Lining the passage through which a 300 mm silicon crystal is drawn, this shell faces the crystal on one side and covers felt insulation on the other, just above a melt at 1,420 C. It hangs in an outer shell; from that shell's lower end as datum, there is a flange at 588 mm, 800 mm across with a 673 mm opening, and at the bottom a lip 478 mm outside and 25 mm high, with a bore of 460 mm at datum, standing on a floor 8 mm up. That flange lies at the bottom of a recess 801 mm across, whose rim is at 600 mm. The passage should widen evenly to 630 mm at 600 mm, nothing may fall from the shell into the melt, felt must stay shut in, and the shell is hoisted out first, from above, with its top face left plain.

Hanging the shell from the top leaves its lower end free to shift a little against the outer shell. A 12 mm flange, 800 mm across, rests on the outer shell, and the lower end stops 1 mm above that shell's floor.

There the bore is 480 mm and drops over the 478 mm lip, overlapping it by 16 mm. This closes the felt space without a seal. Just above the lip the bore steps in to the funnel line, so the passage runs on smoothly from the lip, about 8 degrees a side.

The top face has to stay plain, so the lifting point is inside: an undercut of 648 mm beneath the mouth leaves a ledge nearly 11 mm wide for hooks. The outside swells there too, so the wall keeps its 8 mm.

It is turned from a hollow graphite billet, purified, and coated with 0.1 mm of silicon carbide, because bare graphite could shed dust into the melt.

The model, in build123d:

```python
"""Inner cone."""

from build123d import *

FLANGE_D, MOUTH_D, LIP_D = 800, 630, 460
PLAY = 1  # height left free under the lower end and above the outer shell's lip
LEAD = 6  # chamfer that guides a hoisted piece into its seat
CONE_L = 600
SHELL, FLANGE_H = 8, 12  # of each shell
LAP_D, LAP_H = 480, 25  # the outer shell's lip stands up inside the inner one's end and shuts the felt in
HOOK_D, HOOK_H = 648, 25  # undercut beneath the mouth, by which the inner cone is lifted
SLOPE = (MOUTH_D - LIP_D) / 2 / CONE_L
NECK_H = CONE_L - 2 * FLANGE_H
MOUTH_H = CONE_L - FLANGE_H


def funnel(offset, *heights):
    """Line (r, z) that runs outside the cone's bore by the offset."""
    return [(LIP_D / 2 + offset + SLOPE * z, z) for z in heights]


def flange(height):
    return [(FLANGE_D / 2 - LEAD, height), (FLANGE_D / 2, height + LEAD), (FLANGE_D / 2, height + FLANGE_H)]


def skirt(offset, floor):
    """Line (r, z) that rises upright behind the lap until it meets the funnel."""
    return [(LAP_D / 2 + offset, floor), *funnel(offset, (LAP_D - LIP_D) / 2 / SLOPE)]


HOOK_Z = MOUTH_H - HOOK_H
INNER_OUTSIDE = (skirt(SHELL, SHELL + PLAY) + funnel(SHELL, HOOK_Z - SHELL / 2)
                 + [(HOOK_D / 2 + SHELL, z) for z in (NECK_H - SHELL / 2, MOUTH_H)] + flange(MOUTH_H))
INNER_INSIDE = ([(LAP_D / 2, z) for z in (SHELL + PLAY, LAP_H + PLAY)] + funnel(0, LAP_H + PLAY, HOOK_Z)
                + [(HOOK_D / 2, z) for z in (NECK_H, MOUTH_H)] + funnel(0, MOUTH_H, CONE_L))


def half_section(points):
    """Face between the axis and a rising line of (r, z) points; a third number rounds that corner."""
    with BuildSketch() as section:
        with BuildLine():
            Polyline((0, points[0][1]), *[p[:2] for p in points], (0, points[-1][1]), close=True)
        make_face()
        for r, z, radius in (p for p in points if len(p) == 3):
            fillet(section.vertices().sort_by_distance((r, z, 0))[0], radius)
    return Plane.XZ * section.sketch


outside = INNER_OUTSIDE
inside = INNER_INSIDE

with BuildPart() as shell:
    revolve(half_section(outside))
    revolve(half_section(inside), mode=Mode.SUBTRACT)

result = shell.part
```
